Needed: 4,000 a year, two for each cleaning robot. Each is a contact on the robot's rear face, against which a charging station presses.

- Current 12 A at 24.5 V; the station's sprung contact presses with 10 N and wipes the face at each docking.
- Contact face 31 mm wide and 15 mm high.
- It lies on a plastic pedestal, 27 × 15 mm, that stands 1.4 mm proud of the panel.
- Behind the pedestal's top, 13.4 mm deeper, is the face of a circuit board 1.6 mm thick, which takes the current. It has two slots, 5 × 1.2 mm, upright, 15.1 mm either side of the pad's middle.
- The panel has openings of 1.4 × 15.4 mm in line with those slots.
- Damp air and splashes of cleaning water.

Current has to pass from an outside face to a board 13.4 mm behind it, so one bent strip does both jobs. Brass conducts, bends and solders well. I cut it by laser from 0.8 mm sheet, bend it to a channel and plate it with nickel, which keeps the contact face from tarnishing.

The legs keep the full 15 mm width down to the board, where their shoulders stop. From each a pin of 4 mm goes on for 3 mm, through the board, and leaves 1.4 mm for the solder. Two pins have 2 × 4 × 0.8 = 6.4 mm², so 12 A makes 1.9 A/mm².

The face rests on the pedestal, and the shoulders on the board, so the station's 10 N goes into these and not into the solder. The bends have an outside radius of 1.6 mm, over which the station's contact can slide.

The part in CadQuery (millimetres):

```python
"""Charging pad. A brass channel; the pin on each leg is soldered into the dock board.
Drawn face up: z = 0 is the contact face, the legs run toward -z, and the pad's height lies along y."""

import cadquery as cq

WALL_LINE = (250.5, 48, ((110, 18), (310, 42), (190, 55), (110, 84), (800, 90)))
BACK = WALL_LINE[0]
PAD_W = 31
PAD_H = 15
PAD_T = 0.8
DOCK_BOARD_Y = -238

DOCK_FACE = BACK - 0.5
PAD_LEG = DOCK_FACE + 1.4 + PAD_T + DOCK_BOARD_Y
PAD_PIN = 4

inside = (
    cq.Workplane("XY")
    .box(PAD_W - 2 * PAD_T, 2 * PAD_H, 40 - PAD_T, centered=(True, True, False))
    .translate((0, 0, -40))
    .edges("|Y and >Z")
    .fillet(PAD_T)
)

leg_outline = (
    cq.Workplane("YZ")
    .polyline([
        (-9, 1),
        (-9, -PAD_LEG),
        (-PAD_PIN / 2, -PAD_LEG),
        (-PAD_PIN / 2, -PAD_LEG - 3),
        (PAD_PIN / 2, -PAD_LEG - 3),
        (PAD_PIN / 2, -PAD_LEG),
        (9, -PAD_LEG),
        (9, 1),
    ])
    .close()
    .extrude(PAD_W, both=True)
)

channel = (
    cq.Workplane("XY")
    .box(PAD_W, PAD_H, 30, centered=(True, True, False))
    .translate((0, 0, -30))
    .edges("|Y and >Z")
    .fillet(2 * PAD_T)
    .cut(inside)
    .intersect(leg_outline)
)

result = channel
```
